This part encloses a robot arm's largest joint and joins it to the next link at a right angle. Datum: where the two axes cross; z runs toward the service cap, x toward the link.

- The turning link's face is at z −86; leave a 2 mm gap. A seal 148 mm across and 4 mm wide sits at that mouth.
- A 147 mm reducer goes in from there. Twelve M5 on a 132 mm circle, the first 15° from x, clamp it, with the motor shell's 4 mm flange between, against z −51 and reach 10 mm past.
- The 121 mm motor shell continues to z 27.5; electronics stand above it to z 61. A 4 mm dowel, pressed in at z −51 and x −67, lets the shell go in one way only.
- A driver must reach a screw at z 39 from the side away from the link.
- Link: face at x 90, 140 mm spigot 12 mm long, twenty radial M4, 6 mm from the face. A 4 mm dowel stands out of the spigot on the seal's side, 3.5 mm from the face, and needs a slot. A rubber band 11 mm wide covers slot and screws.
- The cap is 152 mm across.
- Torque: 540 N m. Splash-proof. 120 a year.

A hollow tee at 120 a year suits sand casting in A356: one pattern and one core form barrel and branch together. Milling it from solid would turn most of the block into chips.

The barrel is 152 mm across with 4 mm walls. Machining thins it to 2.2 mm round the reducer and 2 mm at the seal, the least I accept.

A shelf 14 mm thick takes the M5 in blind threads 11 mm deep. At 6.5 kN each and friction of 0.15 they pass 12 × 6500 × 0.15 × 0.066 = 770 N m before slipping.

The cap's rim slopes 19°, from z 78.5 over the branch to z 26 opposite. That bares the motor's rear to a driver. Four M3 bosses inside hold the cap. Countersinks in the branch keep the twenty screw heads below its surface.

CAD program (FreeCAD, mm):

```python
"""Large housing."""

import math
import FreeCAD as App
import Part
from FreeCAD import Vector

PITCH = {3: 0.5, 4: 0.7, 5: 0.8}
CLEAR = {3: 3.4, 4: 4.5, 5: 5.5}
SUNK_HEAD, SUNK_BELOW = 2.24, 0.2  # ISO 10642: head in diameters; how far it lies under the face
DOWEL_PRESS = 0.02
SEAM = 2  # between a housing and the link that it turns


class WIDE:
    d, bore, depth = 150, 140, 12
    n, m, inset = 20, 4, 6


class CLOCK:  # a dowel lets each coupling and each motor shell go together one way only
    d, slot, shelf = 4, (4.05, 6), 5.5


class GEAR_32:
    d, flange, rise = 147, 11, 25
    pcd, n, m, screw = 132, 12, 5, 25


class SEAL:
    over = 1  # larger than the reducer by over
    depth = 5.5


CAP_INSET = 7.5
BOSS_D = 7.4
BOSS_H = 10
SPOT_D = 10
CAP_THREAD = 6.5


class LARGE:
    """One size of joint. z runs along its axis from the branch's centre line toward the cap, x along the branch."""

    d, wall, out, reach, blend = 152, 4, 86, 90, 3
    rim, slope = 78.5, 19
    screws = (45, 135, 225, 315)
    branch, gear = WIDE, GEAR_32
    face, shell_flange, sleeve = 6, 4, 121

    end_z = SEAM - out
    face_z = face - out  # the reducer's output face
    seat_z = face_z + gear.rise  # its flange
    shelf_z = seat_z + shell_flange  # the housing's tapped shelf
    skirt_bore, seal_d = gear.d + 0.6, gear.d + SEAL.over
    thread = gear.screw - gear.flange - shell_flange + 1
    shelf_t = thread + 3


X, Y, Z = Vector(1, 0, 0), Vector(0, 1, 0), Vector(0, 0, 1)


def pos(x, y, z):
    return App.Placement(Vector(x, y, z), App.Rotation())


def turn(axis, degrees):
    return App.Placement(Vector(0, 0, 0), App.Rotation(axis, degrees))


def placed(shape, place):
    return shape.transformed(place.toMatrix())


def polar(r, degrees):
    return r * math.cos(math.radians(degrees)), r * math.sin(math.radians(degrees))


def ring(d, n, z=0, start=0):
    """Places on a bolt circle."""
    return [pos(*polar(d / 2, start + k * 360 / n), z) for k in range(n)]


def radial(d, coupling):
    """Places of a coupling's screws on the diameter d, looking outward; its joint face is z = 0."""
    return [turn(Z, (k + 0.5) * 360 / coupling.n) * pos(d / 2, 0, -coupling.inset) * turn(Y, 90) for k in range(coupling.n)]


def drill(shape, places, d, depth):
    hole = Part.makeCylinder(d / 2, depth, Vector(0, 0, -depth))
    return shape.cut([placed(hole, place) for place in places])


def tap(shape, places, m, depth):
    """Blind threads; the drill goes two pitches further."""
    shape = drill(shape, places, m, depth)
    return drill(shape, places, m - PITCH[m], depth + 2 * PITCH[m])


def countersink(shape, places, m, depth):
    head, r = SUNK_HEAD * m / 2 + SUNK_BELOW, CLEAR[m] / 2
    corners = [(0, -depth), (r, -depth), (r, r - head), (head + 0.5, 0.5), (0, 0.5), (0, -depth)]
    section = Part.Face(Part.makePolygon([Vector(x, 0, z) for x, z in corners]))
    tool = section.revolve(Vector(0, 0, 0), Z, 360).rotated(Vector(0, 0, 0), Z, 40)
    return shape.cut([placed(tool, place) for place in places])


def clocking_slot(shape, face, c):
    """Through the wall of a coupling's socket; the band covers it."""
    width, height = CLOCK.slot
    slot = Part.makeBox((c.d - c.bore) / 2 + 2, width, height, Vector(c.bore / 2 - 1, -width / 2, -height))
    return shape.cut(placed(slot, face))


FLIP = turn(X, 180)
ALONG_X = turn(Y, 90)


def branch_frame(j):
    """The branch's joint face, z pointing out of it."""
    return pos(j.reach, 0, 0) * ALONG_X


def rim_plane(j):
    """The slanted cut that the cap sits on; it is highest over the branch."""
    return pos(j.d / 2, 0, j.rim) * turn(Y, -j.slope)


def cap_seats(j):
    """Tops of the bosses that take the cap's screws, a little under the rim."""
    spots = [polar(j.d / 2 - CAP_INSET, a) for a in j.screws]
    return [pos(x, y, round(j.rim - (j.d / 2 - x + SPOT_D / 2) * math.tan(math.radians(j.slope)) - 1.5, 1)) for x, y in spots]


def tee_skin(j, over=8):
    """Barrel and branch with their blend, running past the rim."""
    barrel = Part.makeCylinder(j.d / 2, j.rim + over - j.end_z, Vector(0, 0, j.end_z))
    barrel = barrel.rotated(Vector(0, 0, 0), Z, 180)
    branch = placed(Part.makeCylinder(j.branch.d / 2, j.reach), ALONG_X)
    skin = barrel.fuse(branch).removeSplitter()
    return skin.makeFillet(j.blend, [e for e in skin.Edges if not isinstance(e.Curve, (Part.Circle, Part.Line))])


def barrel_section(j, over):
    """Half section of the room along the axis."""
    inner, low, high = j.d / 2 - j.wall, j.end_z - over, j.rim + over
    skirt, seat, back = j.skirt_bore / 2, j.sleeve / 2, j.shelf_z + j.shelf_t
    lip, floor = j.seal_d / 2, j.end_z + SEAL.depth

    # the rounded corner where the slope behind the shelf meets the wall
    r, corner_z = 4, back + 6
    slope = math.atan2(6, inner - (seat + 1))
    bend = math.pi / 2 - slope
    leg = r * math.tan(bend / 2)
    start = Vector(inner - leg * math.cos(slope), 0, corner_z - leg * math.sin(slope))
    middle = Vector(inner - r + r * math.cos(bend / 2), 0, corner_z + leg - r * math.sin(bend / 2))
    end = Vector(inner, 0, corner_z + leg)

    corners = [(0, high), (0, low), (lip + 0.5, low), (lip + 0.5, j.end_z), (lip, j.end_z + 0.5), (lip, floor), (skirt, floor),
               (skirt, j.shelf_z), (seat + 0.5, j.shelf_z), (seat, j.shelf_z + 0.5), (seat, back), (seat + 1, back)]
    points = [end, Vector(inner, 0, high)] + [Vector(x, 0, z) for x, z in corners] + [start]
    edges = [Part.LineSegment(a, b).toShape() for a, b in zip(points, points[1:])]
    edges.append(Part.Arc(start, middle, end).toShape())
    return Part.Face(Part.Wire(edges))


def tee_room(j, over=10):
    """All that is hollow in a housing."""
    c, bottom = j.branch, j.reach - j.branch.depth - 1
    passage = placed(Part.makeCylinder(c.bore / 2 + 0.5, bottom), ALONG_X)
    # the shelf for the reducer runs on through the branch
    passage = passage.cut(Part.makeBox(200, 200, 100, Vector(-50, -100, j.shelf_z + j.shelf_t + 7 - 100)))
    socket = placed(Part.makeCylinder(c.bore / 2, c.depth + 1 + over), pos(bottom, 0, 0) * ALONG_X)
    barrel = barrel_section(j, over).revolve(Vector(0, 0, 0), Z, 360).rotated(Vector(0, 0, 0), Z, 180)
    room = passage.fuse(socket).fuse(barrel).removeSplitter()
    boss = Part.makeCylinder(BOSS_D / 2, BOSS_H)
    boss = boss.fuse(Part.makeBox(j.wall + 1, BOSS_D, BOSS_H, Vector(0, -BOSS_D / 2, 0))).removeSplitter()
    for seat, angle in zip(cap_seats(j), j.screws):
        room = room.cut(placed(boss, seat * pos(0, 0, -BOSS_H) * turn(Z, angle)))
    return room


def tee(j):
    """The housing's body with its branch and the seats for the cap."""
    body = tee_skin(j)
    body = body.cut(placed(Part.makeBox(300, 200, 100, Vector(-220, -100, 0)), rim_plane(j)))
    body = body.cut(tee_room(j))
    lead_in = Part.makeCone(j.branch.bore / 2 - 0.1, j.branch.bore / 2 + 0.5, 0.6, Vector(0, 0, -0.6))
    body = body.cut(placed(lead_in, branch_frame(j)))
    body = countersink(body, [branch_frame(j) * at for at in radial(j.branch.d, j.branch)], j.branch.m, (j.branch.d - j.branch.bore) / 2 + 1)
    body = clocking_slot(body, branch_frame(j), j.branch)
    spot = Part.makeCylinder(SPOT_D / 2, BOSS_H)
    body = body.cut([placed(spot, seat) for seat in cap_seats(j)])
    return tap(body, cap_seats(j), 3, CAP_THREAD)


def shell_dowel(j):
    """On the housing's shelf, looking toward the seam."""
    return pos(-(j.sleeve + j.gear.d) / 4, 0, j.shelf_z) * FLIP


def make_housing(j):
    housing = tee(j)
    housing = tap(housing, [at * FLIP for at in ring(j.gear.pcd, j.gear.n, j.shelf_z, 15)], j.gear.m, j.thread)
    housing = drill(housing, [shell_dowel(j)], CLOCK.d - DOWEL_PRESS, CLOCK.shelf)
    return housing.removeSplitter()


result = make_housing(LARGE)
Part.show(result)
```
